On top of each drive motor sits a brake, and above that an encoder, but their hole patterns don't match. We need the piece between them.

All positions are from the motor's axis. The brake's top is a flat disc 56 mm in diameter, with three through holes for M3 on a 48 mm circle, at 90°, 210° and 330°. Long M3 screws come down through them into the motor. The encoder's body is 38 mm in diameter. Its two ears, 2 mm thick and 8 mm wide, have M3 holes on a 46 mm circle at 0° and 180°, and its screws are 6 mm long. They must not touch the brake. An 8 mm shaft turns at 3,000 rpm through the middle.

The encoder puts no load on the piece beyond its own 30 g. Nothing may stand out past the brake. Two motors per robot make 200 a year.

An adapter ring answers this: 56 mm outside like the brake, laser-cut from 5052 aluminium. Its small holes are drilled and tapped in a jig.

The encoder's screws set the thickness. They reach 6 − 2 = 4 mm into the plate, so 4.76 mm sheet gives M3 four millimetres of thread and keeps the tips 0.76 mm off the brake.

The three 3.4 mm holes let the brake's long screws clamp the plate as well, so it needs no fastening of its own. Their heads lie on the plate beside the encoder. With heads of 5.5 mm, 2.2 mm remain to its body, and the 30° between the patterns keeps them clear of its ears.

The middle hole is 16 mm and leaves 4 mm round the shaft.

The model, in build123d:

```python
"""Encoder plate."""

import math
from build123d import *

PLATE_T = 4.76
CLEAR = {3: 3.4, 4: 4.5, 5: 5.5, 6: 6.6, 8: 9}
TAIL_SHAFT = 8
BRAKE_D = 56
BRAKE_PCD = 48
ENCODER_PCD = 46


def ring(diameter, count, start=0):
    turns = [math.radians(start + 360 * k / count) for k in range(count)]
    return [(diameter / 2 * math.cos(a), diameter / 2 * math.sin(a)) for a in turns]


with BuildPart() as plate:
    with BuildSketch():
        Circle(BRAKE_D / 2)
        Circle(TAIL_SHAFT, mode=Mode.SUBTRACT)
        for places, diameter in ((ring(BRAKE_PCD, 3, 90), CLEAR[3]), (ring(ENCODER_PCD, 2), 3)):
            with Locations(*places):
                Circle(diameter / 2, mode=Mode.SUBTRACT)
    extrude(amount=PLATE_T)

result = plate.part
```
